- Floor of the electrical bay in a tow cart's nose. It joins the side walls, the curved nose and the front caster beam.
- Datum: vehicle centreline, y forward from mid-body, z up from the ground. The floor's top face is at z = 120.
- Walls: inner faces at x = ±188, 2 mm thick, with slots 24.2 × 3.2 at y = 325 and 395.
- Nose: inner radius 533 about y = −80.
- Caster beam below: 364 × 102, from y = 305 to 407, top at z = 117. It has M5 threads at x = ±152, y = 360 for a rail that lies on this floor.
- A bulkhead's foot stands on it at y = 303 to 305.
- Scanner on top, in a welded niche 98 mm wide whose back stands at y = 408: M4 screws from below at x = ±25, y = 433.
- A 4 mm bumper cable comes up near x = −68, y = 426.
- A swivelling drive unit behind it sweeps to y = 282.
- The casters push up with about 450 N in all when the drive wheels are jacked up.

Walls and nose fix three sides of this plate, and the 3 mm between beam and top face fix its thickness. What remains open is its rear edge and how it is located. It is laser-cut from S235 and stays flat, since the beam under it supplies the stiffness for the casters.

Two tabs a side, 24 mm wide, reach through the 2 mm walls and end flush outside, where they are welded and ground. The front edge is an arc of 533 mm radius, so it meets the nose along its whole width for welding.

The rear edge lies at y = 299. That leaves 4 mm of plate behind the bulkhead's foot and 17 mm to the sweep of the drive unit.

The rail's holes are 6.6 mm for M5 screws, because their threads are in another welded piece and may shift. A 20 mm hole takes the bumper cable with a grommet.

The part in build123d (millimetres):

```python
"""Front floor. The top face lies at z = 0."""

import math
from build123d import *

SKIN = 2
FRAME = 3
PLATE = 6
HEAVY = 8
BEAM = 15
HALF_WIDTH = 190
INSIDE = HALF_WIDTH - SKIN
NOSE = 455
NOSE_R = 535
LEDGE_Z = 300
TOP_Z = 332
WALL_TOP_Z = TOP_Z - 2 * SKIN
FRONT_FLOOR_START = 299
SCANNER_Y = 453
SCANNER_SCREWS = [(-25, -20), (25, -20)]
FLOOR_LEAD_AT, LEAD_WAY_D = (-68, 426), 20
CASTER_H = 102
FLOOR_TOP_Z, FRONT_FLOOR_Z = CASTER_H + HEAVY + FRAME, CASTER_H + BEAM + FRAME
PIN_Y = -25
SWIVEL_Y = 115
SPRING_TRAVEL = 10
BLOCK_Z = (30, 135)
HOUSING_DROP = 64
CHANNEL_Z = BLOCK_Z[1] + SPRING_TRAVEL + HOUSING_DROP + PLATE
SHELF_Z = 180
RAIL_Y = 360
RAIL_SCREWS = 304
WALL_TAB = 24
WALL_TABS = {  # top, gauge, and y of each tab
    "rear floor": (FLOOR_TOP_Z, FRAME, (-370, -90)), "front floor": (FRONT_FLOOR_Z, FRAME, (325, 395)), "ledge": (LEDGE_Z, SKIN, (-395,)),
    "bridge": (WALL_TOP_Z, FRAME, (PIN_Y - 40, PIN_Y + 40)), "bulkhead": (SHELF_Z, SKIN, (215, 275)), "seat": (CHANNEL_Z + HEAVY, HEAVY, (SWIVEL_Y - 40, SWIVEL_Y + 40)),
}
CLEAR = {3: 3.4, 4: 4.5, 5: 5.5, 6: 6.6, 8: 9}
WIDE = {5: 6.6, 8: 10}  # clearance holes over threads that lie in different pieces of the welded body
Z = Vector(0, 0, 1)


def grid(pitch, about=(0, 0)):
    """The corners of a rectangle, or the ends of a line."""
    return sorted({(about[0] + i * pitch[0] / 2, about[1] + j * pitch[1] / 2) for i in (-1, 1) for j in (-1, 1)})


def level(z):
    return Plane.XY.offset(z)


def drill(plane, spots, d, depth=None):
    """Round holes into a plane, or right through."""
    with BuildSketch(plane) as holes:
        with Locations(*spots):
            Circle(d / 2)
    extrude(holes.sketch, -(depth or 500), both=depth is None, mode=Mode.SUBTRACT)


def pad(plane, spots, size, height, r=0, mode=Mode.ADD):
    """Rectangular pads on a plane, or pockets."""
    with BuildSketch(plane) as pads:
        with Locations(*spots):
            RectangleRounded(size[0], size[1], r) if r else Rectangle(size[0], size[1])
    extrude(pads.sketch, height, mode=mode)


def bowed(plane, half_width, start, r, t):
    """A flat that runs from y = start to the curve of the nose."""
    corner = NOSE - NOSE_R + math.sqrt(r ** 2 - half_width ** 2)
    with BuildSketch(plane) as outline:
        with BuildLine():
            Polyline((-half_width, corner), (-half_width, start), (half_width, start), (half_width, corner))
            RadiusArc((half_width, corner), (-half_width, corner), -r)
        make_face()
    extrude(outline.sketch, t, dir=Z)


def wall_tabs(member, origin_y=0):
    """Tabs on both ends of a cross member whose top lies at z = 0."""
    _, t, places = WALL_TABS[member]
    pad(Plane.XY, [(s * INSIDE, y - origin_y) for s in (-1, 1) for y in places], (2 * SKIN, WALL_TAB), -t)


with BuildPart() as floor:
    bowed(level(-FRAME), INSIDE, FRONT_FLOOR_START, NOSE_R - SKIN, FRAME)
    wall_tabs("front floor")
    drill(Plane.XY, grid((RAIL_SCREWS, 0), (0, RAIL_Y)), WIDE[5])
    drill(Plane.XY, [(x, SCANNER_Y + y) for x, y in SCANNER_SCREWS], CLEAR[4])
    drill(Plane.XY, [FLOOR_LEAD_AT], LEAD_WAY_D)

result = floor.part
```
